This wheel takes torque from a hoist's drive shaft and hands it to the pinion that it sits on; two such pairs work on opposite sides of one shaft and one load gear, and must mesh with both however they are put together. The shaft has 8 teeth (module 3, 25 degrees, shift +0.3, addendum 0.83) at 48 mm centres, to be geared down 3:1, and the wheel slides onto 8 teeth of that same form, turned down to 26.5 mm diameter. From the pinion's shoulder there are 11.2 mm to a bearing flange, the load gear turns 0.8 mm in front of the shoulder, and the casing leaves a radius of 39.5 mm. The tooth force is 5.8 kN at proof load, in grease; the yearly need is 12,000.

The ratio asks for 24 teeth, and a shift of -0.3 balances the shaft pinion's +0.3, so the centres stay at 48 mm. The tip diameter is 76.2 mm, which clears the casing by more than 1 mm.

Timing settles how bore and rim relate. There are three wheel teeth to each spline tooth, and a wheel tooth stands in line with each of them. One step round on the spline is then exactly three teeth, and the wheel is in time whichever way it goes on. To keep that true, the bore is broached first and the teeth are hobbed on a splined arbor.

The width is 11 mm, which leaves 0.2 mm to the flange. The bore follows the pinion's own tooth form, scaled up by 0.6% so that it slides on. The wheel is 16MnCr5, carburised for the flank pressure.

The model, in CadQuery:

```python
"""Idler wheel. Three teeth to each of the spline's: it is in time whichever way it goes on."""

import math
import cadquery as cq

MODULE, PRESSURE, BACKLASH, PINION, WHEEL = 3, 25, 0.12, (8, 0.3, 0.83), (24, -0.3, 1)
WHEEL_W = 11
WHEEL_SEAT_D = 26.5


def polar(r, degrees):
    return r * math.cos(math.radians(degrees)), r * math.sin(math.radians(degrees))


def tip_d(gear):
    count, shift, addendum = gear
    return MODULE * (count + 2 * (shift + addendum))


def teeth(gear, backlash=BACKLASH):
    """An involute spur gear with a tooth on +x."""
    count, shift, _ = gear
    pressure, pitch, tip = math.radians(PRESSURE), MODULE * count / 2, tip_d(gear) / 2
    base, root = pitch * math.cos(pressure), pitch + (shift - 1.25) * MODULE
    involute = lambda r: math.tan(a := math.acos(min(base / r, 1))) - a
    half = lambda r: math.degrees((MODULE * (math.pi / 2 + 2 * shift * math.tan(pressure)) - backlash) / (2 * pitch) + involute(pitch) - involute(r))
    foot = root + (0.5 - shift / 4) * MODULE
    flank = [(root, half(foot) + math.degrees(0.35 * MODULE / root))] + [(r, half(r)) for r in (foot + (tip - foot) * k / 5 for k in range(6))]
    outline = cq.Workplane("XY").moveTo(*polar(root, -flank[0][1]))
    for at in (360 * k / count for k in range(count)):
        rise, fall = ([polar(r, at + way * a) for r, a in flank] for way in (-1, 1))
        outline = (
            outline.spline(rise[1:], includeCurrent=True)
            .threePointArc(polar(tip, at), fall[-1])
            .spline(fall[-2::-1], includeCurrent=True)
            .threePointArc(polar(root, at + 180 / count), polar(root, at + 360 / count - flank[0][1]))
        )
    return outline.close()


def wheel_bore():
    seat = cq.Workplane("XY").circle(WHEEL_SEAT_D / 2).extrude(WHEEL_W)
    bore = teeth(PINION, BACKLASH / 3).extrude(WHEEL_W).intersect(seat)
    return cq.Workplane(obj=bore.val().scale(1.006))


result = teeth(WHEEL).extrude(WHEEL_W).cut(wheel_bore())
```
